A balance scale's pans rise when a lever is pressed down. This part holds the lever down so that the clerk has both hands free; backed off, it sets how high the lever rests.

From the flat seat on top of the scale's front leg:
- Vertical M5 × 0.8 thread, 9 mm long, through the leg.
- Lever's top face: 22 mm below the seat when fully pressed, and up to 9.7 mm higher when released.
- The lever pushes up with as much as 50 N. The setting must not creep.
- Overtightening must not bend the lever.
- The seat is flat over Ø11.6 around the axis. Behind it the leg rises, 13 mm from the axis at 6 mm up.
- Turned by finger and thumb; polished brass look.
- 300 a year.

An M5 thread climbs at only about 3°, so friction holds it against the lever's 50 N and no locking piece is needed.

The stud is 22.1 mm long, and its tip is filed so that it meets the pressed lever with only 0.1 mm left under the head. A hard turn closes that gap, and from then on loads the leg instead of the lever. Backed off by the full 9.7 mm, about twelve turns, the stud still fills the leg's 9 mm of thread.

The head's Ø11 foot stays on the flat. Above a narrow neck it widens to Ø17, which clears the rising leg by over 4 mm. The 2.5 mm rim is knurled for grip. I estimate about 4 N at the rim to turn it under load.

It is turned from C360 brass in one piece and polished.

The model, in CadQuery:

```python
"""Thumb screw."""

import cadquery as cq

PITCH = {1.6: 0.35, 2: 0.4, 3: 0.5, 4: 0.7, 5: 0.8, 8: 1.25}  # ISO metric coarse
LOCK_SEAT = 53
LOCK_RIM_D = 17
LOCK_RIM = (6.5, 9)
LOCK_M, LOCK_GAP = 5, 0.1  # the tip is filed to this gap under the head, which seats before a hard turn can bend the lever
LEVER_Z = 28
LEVER_SEAT = 3
LOCK_L = LOCK_SEAT + LOCK_GAP - LEVER_Z - LEVER_SEAT


def spigot(d, length):
    """A threaded spigot under z = 0, with its chamfer and relief."""
    p, root = PITCH[d], d / 2 - 0.75 * PITCH[d]
    return [(0, -length), (root, -length), (d / 2, 0.75 * p - length), (d / 2, -2.5 * p), (root, -1.75 * p), (root, 0)]


NECK = (4, 2.5)
THUMB_SCREW = [*spigot(LOCK_M, LOCK_L), (5.5, 0), (5.5, 1), NECK, *[(LOCK_RIM_D / 2, z) for z in LOCK_RIM], (8, 9.5), (6, 9.5), (6, 10), (0, 10.5)]

result = (
    cq.Workplane("XZ")
    .polyline(THUMB_SCREW)
    .close()
    .revolve(360, (0, 0, 0), (0, 1, 0))
    .edges(cq.selectors.NearestToPointSelector((0, 0, NECK[1])))
    .fillet(1)
)
```
